Three cables, 28, 22 and 16 mm thick, pass up through the hollow swing joint of a robot arm. They lie side by side in a row 70 mm wide and twist by ±160°. A fixed sleeve must keep them out of the gear grease around it.

Heights are from a ledge in the cast base:
- Below the ledge the base has a 100 mm bore, 21 mm deep to where it opens.
- Above it is a recess of 148 mm diameter, 7 mm deep. A reducer with a 138 mm hole then closes the recess.
- From +27 to +169 a shaft and gear with a 106 mm bore spin round the sleeve at up to 840 rpm.
- A lip seal for a 100 mm shaft, turning at up to 105°/s, sits from +209 to +221.
- A cable clamp begins at +246. It and its twin far below hold the row 15.4 mm to one side of the joint's axis, with the row's middle nearest to it.

Need: 40 a year.

The sleeve must fit inside a 106 mm spinning bore, carry a 100 mm seal and still pass a 70 mm row of cables. I turn it from 304 tube, since its top end stands in wash water.

The outside is 100 mm, which leaves 3 mm to the gear. The bore is 86 mm, so the wall is 7 mm. As the row runs 15.4 mm off the axis, the 22 mm cable at its end reaches out to √(24² + 15.4²) + 11 = 39.5 mm, which leaves 3.5 mm to the bore. Both mouths are rounded to 4 mm, because the cables rub there as they twist.

The lowest 21 mm are 100.09 mm in diameter and pressed into the base. Above them a collar, 146 mm wide and 6 mm thick, rests on the ledge. It stops the press at the right depth, and as it is wider than the reducer's 138 mm hole, the sleeve cannot climb out. The total length is 250 mm, so the top stands 8 mm above the seal.

The part in CadQuery (millimetres):

```python
"""Cable sleeve. Its lower end lies on z = 0, and the base's ledge at z = 21."""

import cadquery as cq

SLEEVE_PRESS = 0.09
SLEEVE_D = 100
SLEEVE_BORE = 86
SLEEVE_L = 250
SLEEVE_COLLAR, SLEEVE_MOUTH_R = 146, 4  # the collar lies under the reducer; the mouths are rounded for the cables

base = (
    cq.Workplane("XY")
    .circle((SLEEVE_D + SLEEVE_PRESS) / 2)
    .extrude(21)
    .faces("<Z")
    .edges()
    .chamfer(1)
)
collar = (
    cq.Workplane("XY", origin=(0, 0, 21))
    .circle(SLEEVE_COLLAR / 2)
    .extrude(6)
    .edges("%CIRCLE")
    .chamfer(1)
)
outside = (
    cq.Workplane("XY", origin=(0, 0, 27))
    .circle(SLEEVE_D / 2)
    .extrude(SLEEVE_L - 27)
    .faces(">Z")
    .edges()
    .chamfer(1)
    .union(collar)
    .union(base)
)

result = (
    outside.faces(">Z")
    .workplane(origin=(0, 0, SLEEVE_L))
    .hole(SLEEVE_BORE)
    .edges("%CIRCLE")
    .edges(cq.selectors.RadiusNthSelector(0))
    .fillet(SLEEVE_MOUTH_R)
)
```
